A 3 mm signal cable runs along the top of a nutrunner's 60 mm round motor, between two wiring hoods, and needs a light cover against knocks that goes on after the cable is laid. Measured from the front hood's end face, that hood has a socket reaching 4 mm forward, and the rear hood, whose face is at 145.5 mm, has one reaching to 149.5 mm; both sockets are trapeziums, 29.8 mm wide at 28.7 mm above the motor's axis and 25.8 mm wide at 47 mm, where their roofs are; below they are open. The cable lies 36 to 38 mm above the axis, the cover needs to keep out neither liquid nor mist, and at 150 a year a dedicated tool is hard to pay for.

The two hoods can do the holding, so the duct has no screws. It is 152.7 mm long, against 153.5 between the ends of the sockets, and is trapped once both hoods are down.

Its section is an open channel, 29 mm wide at the foot, 25 at the top and 17.9 high, with 1.5 mm walls and rounded upper edges. The leaning sides match the sockets with 0.4 mm to spare. The top has 0.4 mm too: with the ribs on the motor it reaches 46.6 mm above the axis, and the sockets' roofs are at 47. A duct 18.3 high would have nothing to spare there, and a few tenths of sintering error or paint would hold the hoods up.

Two cross ribs, 3 mm thick and 7 mm from each end, rest on the 60 mm crown below and keep the duct from being pushed down. Each has a 6 mm gap in the middle, so the duct drops over the laid cable. The side walls end about 2 mm above the motor, which is acceptable because nothing has to be sealed.

Sintering PA12 powder needs no mould, and makes ribs and channel in one piece. Paint finishes it.

The model, in FreeCAD:

```python
"""Long duct. x runs aft from its front end, 3.6 mm forward of the front hood's end face; z is the height over the motor's axis.

The hood at its front end is MIDDLE_HOOD here.
"""

import FreeCAD as App
import Part
from FreeCAD import Vector


class Hood:
    """A section of the wiring cover. Its lines are (x, height over the axis)."""

    def __init__(self, x, roof):
        self.x = x
        self.roof = roof


MOTOR_D = 60
HOOD_EDGE = 1.5
MOUTH_DEPTH = 4
MOUTH_PLAY = 0.4
DUCT_HALVES, DUCT_H, DUCT_WALL, LONG_DUCT_Z = (14.5, 12.5), 18.3, 1.5, 28.7
MIDDLE_HOOD = Hood(126, [(0, 75), (44, 75), (140.5, 52.5), (176.5, 52.5)])
REAR_HOOD = Hood(448, [(0, 48.1), (11, 48.7), (38, 48.7)])
LONG_DUCT_X = MIDDLE_HOOD.x + MIDDLE_HOOD.roof[-1][0] - MOUTH_DEPTH + MOUTH_PLAY
LONG_DUCT_L = REAR_HOOD.x + MOUTH_DEPTH - MOUTH_PLAY - LONG_DUCT_X
FOOT_INSET, FOOT_T, FOOT_RISE, FOOT_GAP = 7, 3, 2, 6  # the ducts' saddles, parted to drop over the cable


def leaning_section(halves, z0, z1, grow=0, below=0, above=0):
    """A trapezium across the axis: halves wide at z0 and z1, grown sideways, and run on below and above."""
    lean = (halves[1] - halves[0]) / (z1 - z0)
    side = [(halves[0] + grow - lean * below, z0 - below), (halves[1] + grow + lean * above, z1 + above)]
    points = [Vector(0, y, z) for y, z in side + [(-y, z) for y, z in side[::-1]]]
    return Part.Face(Part.makePolygon(points + points[:1]))


length = LONG_DUCT_L
z = LONG_DUCT_Z
on = MOTOR_D

top = z + DUCT_H - MOUTH_PLAY  # the sockets' roofs are at z + DUCT_H
channel = leaning_section(DUCT_HALVES, z, z + DUCT_H, above=-MOUTH_PLAY).extrude(Vector(length, 0, 0))
roof_edges = [e for e in channel.Edges if e.CenterOfMass.z > top - 0.1 and e.Length > length - 0.1]
channel = channel.makeFillet(HOOD_EDGE, roof_edges)
channel = channel.cut(leaning_section(DUCT_HALVES, z, z + DUCT_H, -DUCT_WALL, 1, -DUCT_WALL - MOUTH_PLAY).extrude(Vector(length, 0, 0)))

foot_w = DUCT_HALVES[0] - DUCT_WALL / 2 - FOOT_GAP / 2
feet = [
    Part.makeBox(FOOT_T, foot_w, FOOT_RISE + 1, Vector(x - FOOT_T / 2, y, on / 2 - 1))
    for x in (FOOT_INSET, length - FOOT_INSET)
    for y in (FOOT_GAP / 2, -FOOT_GAP / 2 - foot_w)
]
channel = channel.multiFuse(feet).removeSplitter()
channel = channel.cut(Part.makeCylinder(on / 2, length, Vector(0, 0, 0), Vector(1, 0, 0)))

result = channel
Part.show(result)
```
